A drone's camera hangs below its belly and swings up 85° into a well before landing; this part carries it. Positions are from the hinge axis, camera lowered. Two 3 mm hinge pins enter from bosses 60.6 mm apart. The pan motor, 28 mm across with four M2 threads on a 20 mm circle, hangs 30 mm aft, its top face 22 mm down; a 6.5 mm slip ring passes through its centre. The motor's lead comes up 12 mm left of that centre. On the right, a servo axis 37.2 mm aft and 10.0 mm up drives the swing by a 4 mm pin on a 26 mm arm. Two rubber buffers, 22 mm either side of centre and 8 mm down, face aft 9.2 mm ahead. At 82.5° a vertical 4 mm bolt, 29.9 mm aft and ending 43.2 mm up, must hold the part against 135 N in a landing, while the arm's pin, backed off 4° further, carries nothing. Yearly: 200.

The swing needs no holding torque if the servo's arm is square to a slot that points at the hinge. With this geometry that happens at both ends of 85°, and the arm's pin travels between 26 / tan 42.5° = 28.4 mm and 38.5 - 26 = 12.5 mm from the hinge. The slot is 4.25 mm wide.

PA12 is printed in one piece: a 3 mm plate for the motor between two 3 mm arms, 60 mm apart outside. A front bar squeezes the buffers by 0.4 mm, which takes up play when the camera is lowered.

At the rear, a lip 10 mm wide reaches 50.5 mm from the hinge and catches the bolt. Its underside is bevelled by 7.5°, so at 82.5° it lies flat on the bolt.

The slot has a relief 1.1 mm deep, 18 to 22 mm from the hinge. There the backed-off pin stands free, and the bolt alone takes the landing. The left arm has the same slot, which lets a key reach the pin's screw.

CAD program (CadQuery, mm):

```python
"""Pan tray. The stow pin runs in the right arm's slot; the key reaches its screw through the left one. The front bar meets the buffers, the rear one carries the lock's lip,
whose underside is bevelled to lie flat on the bolt. Drawn with the camera lowered: x runs aft, y right and z up, and the hinge axis lies at x = 410, z = -40."""

import math
import cadquery as cq

PRINT_WALL, LEAD_IN = 0.8, 0.4
FRAME_WALL = 0.8
SPACER = (4, 2.4, 2.8)
GIMBAL = (440, 0, -113)
STOW_HINGE = (410, 0, -40)
STOW_ANGLE = 85
STOW_CRANK = 26
STOW_BEARING = 15
HOUSING_X = (397, 519)
LOCK_LIP = (50.5, 10, 7)
LOCK_ANGLE, SLOT_RELIEF = 82.5, [(15, 0), (18, 1.2), (22, 1.2), (26, 0)]  # where the tray lies on the bolt; radius of the slot's relief, and its depth past the side of a centred pin
BUFFER = (8, 3)
BUFFER_Z = -48
BUFFER_SQUEEZE = 0.4
TRAY_ARM_Y, PAN_TRAY_T, PAN_LEAD_Y, TRAY_HINGE_HOLE = (27, 30), 3, -12, 3.2
PILOT_PLAY = 0.2
PAN_D = 28
PAN_H = 15
PAN_PCD = 20
SLIP_RING_D = 6.5
FORK_TOP = 36


def tan(angle):
    return math.tan(math.radians(angle))


def slab(x, y, z):
    """A block between two values on each axis."""
    (x0, x1), (y0, y1), (z0, z1) = sorted(x), sorted(y), sorted(z)
    return cq.Workplane("XY", origin=(x0, y0, z0)).box(x1 - x0, y1 - y0, z1 - z0, centered=False)


def span(size, centre=0):
    return centre - size / 2, centre + size / 2


def side_plane(y):
    """Sketch plane seen from the left: its x is x, its y is z, and it extrudes toward -y."""
    return cq.Workplane("XZ", origin=(0, y, 0))


STOW_CENTRES, STOW_REACH = STOW_CRANK / math.sin(math.radians(STOW_ANGLE / 2)), STOW_CRANK / tan(STOW_ANGLE / 2)
STOW_SLOT = STOW_BEARING - STOW_ANGLE / 2
PAN_TRAY_Z = GIMBAL[2] + FORK_TOP + PAN_H  # underside


def pilot(diameter, x, bottom, top):
    """A rim round a motor."""
    bore = diameter + PILOT_PLAY
    return cq.Workplane("XY", origin=(x, 0, bottom)).circle(bore / 2 + PRINT_WALL).circle(bore / 2).extrude(top - bottom)


(x, _, z), centre, (inner, outer) = STOW_HINGE, GIMBAL[0], TRAY_ARM_Y
top, nearest, (reach, lip, high) = PAN_TRAY_Z + PAN_TRAY_T, STOW_CENTRES - STOW_CRANK, LOCK_LIP
bar, (bar_foot, bar_top) = HOUSING_X[0] + FRAME_WALL + BUFFER[1] - BUFFER_SQUEEZE, span(BUFFER[0], BUFFER_Z)

tip = x + reach
lock_lip = (
    side_plane(lip / 2)
    .polyline([(centre + 10, PAN_TRAY_Z), (centre + 16, PAN_TRAY_Z), (tip, PAN_TRAY_Z + (tip - centre - 16) * tan(90 - LOCK_ANGLE)), (tip, PAN_TRAY_Z + high),
               (centre + 10, PAN_TRAY_Z + high)])
    .close()
    .extrude(lip)
    .edges("|Y").edges(">X").chamfer(LEAD_IN)
)

arm_t = outer - inner
arm = (
    side_plane(outer)
    .polyline([(x - 4, z), (bar, bar_top), (bar, bar_foot), (x + 2, bar_foot), (centre - 16, PAN_TRAY_Z), (centre + 16, PAN_TRAY_Z), (centre + 16, PAN_TRAY_Z + high),
               (centre + 2, z - 6.5), (x + 2, z + 5)])
    .close()
    .extrude(arm_t)
    # from here on, x runs from the hinge along the slot
    .transformed(offset=(x, z, 0), rotate=(0, 0, STOW_SLOT))
    .moveTo(0, 0).circle(5.6).extrude(arm_t)
    .moveTo(0, 0).circle(TRAY_HINGE_HOLE / 2).cutBlind(arm_t)
    .polyline([(radius, -SPACER[0] / 2 - depth) for radius, depth in SLOT_RELIEF]).close().cutBlind(arm_t)
    .moveTo((nearest + STOW_REACH) / 2, 0)
    .slot2D(STOW_REACH - nearest + 1 + SPACER[0] + 0.25, SPACER[0] + 0.25)
    .cutBlind(arm_t)
)

tray = (
    slab(span(32, centre), span(2 * outer), (PAN_TRAY_Z, top))
    .union(slab((bar, bar + 2), span(2 * outer), (bar_foot, bar_top)))
    .union(slab((centre + 13.5, centre + 16), span(2 * outer), (top, PAN_TRAY_Z + high)))
    .union(pilot(PAN_D, centre, PAN_TRAY_Z - 1, PAN_TRAY_Z))
    .union(lock_lip)
    .union(arm)
    .union(arm.mirror("XZ"))
)

tray = (
    tray.copyWorkplane(cq.Workplane("XY", origin=(centre, 0, top)))
    .pushPoints([(0, 0)])
    .cskHole(SLIP_RING_D + 0.2, SLIP_RING_D + 0.2 + 2 * LEAD_IN, 90, PAN_TRAY_T)
    .polarArray(PAN_PCD / 2, 45, 360, 4)
    .hole(2.2, PAN_TRAY_T)
    .pushPoints([(0, PAN_LEAD_Y)])
    .hole(4, PAN_TRAY_T)
)

result = tray
```
